A hand key winds a small spring motor from under a table-top box. It stays on its shaft and turns with it while the box plays.

- Datum: the shaft's shoulder, 3.94 mm across, facing down. Below it are a 1.1 mm relief and an M3 thread that ends 5 mm down. Winding tightens the thread.
- The shaft can rise 0.35 mm and drop 0.1 mm.
- Above: a plate, 0.5 mm over the datum.
- The box's floor lies 1.2 to 3.2 mm below the datum, with a 7.9 mm hole round the shaft.
- The table is 11.4 mm below the datum, and the box's skirt is 15.3 mm from the axis at its nearest. Keep 1 mm clear of both.
- Torque: 64 N·mm in use, 500 N·mm from a strong hand.
- Needed: 100,000 a year.

Fingers need as much span as the skirt allows, and the hub must reach up through the floor. I use a flat key with a 6 mm hub and wings 22 mm across. That leaves 4.3 mm to the skirt and about 1 mm round the hub in the floor's hole.

The hub is 9.2 mm long, so it ends 2.2 mm above the table, or 2.1 mm with the shaft at its lowest. The wings take up its lower 5 mm, below the floor.

It is die cast in zinc, flat in the parting plane, then drilled, tapped and plated. The thread is 5.8 mm deep, so the hub seats on the shoulder before the shaft bottoms.

At 500 N·mm each wing tip takes 500/22 = 23 N. A wing 5 mm high and 2 mm thick then sees about 23 × 8/(5 × 2²/6) = 55 MPa where it joins the hub, which zinc bears easily. The edges are rounded for the fingers.

The model, in OpenSCAD:

```openscad
// Key.

$fn = 96;

KEY_M = 3;
KEY_D = 6;
KEY_H = 9.2;
KEY_SPAN = 22;
WING_H = 5;
WING_T = 2;
WING_FILLET = 0.6;
KEY_TAP = [5.8, 7];

eps = 0.01;

// A solid of revolution about z through [radius, z] points.
module turned(points) {
    rotate_extrude() polygon(points);
}

module wings() {
    translate([0, 0, WING_H / 2 - KEY_H])
        rotate([90, 0, 0])
            hull()
                for (x = [-1, 1] * (KEY_SPAN - WING_H) / 2, z = [-1, 1] * (WING_T / 2 - WING_FILLET))
                    translate([x, 0, z])
                        rotate_extrude()
                            translate([WING_H / 2 - WING_FILLET, 0])
                                circle(r = WING_FILLET);
}

// Its own z = 0 is the face that bears on the arbor's shoulder.
module key_casting() {
    union() {
        wings();
        translate([0, 0, -KEY_H]) cylinder(d = KEY_D, h = KEY_H);
    }
}

tapped = KEY_TAP[0];
drilled = KEY_TAP[1];
core = (KEY_M - 0.5) / 2;

difference() {
    key_casting();
    turned([
        [0, eps],
        [KEY_M / 2, eps],
        [KEY_M / 2, -tapped],
        [core, -tapped],
        [core, -drilled],
        [0, -drilled - 0.6 * core]
    ]);
}
```
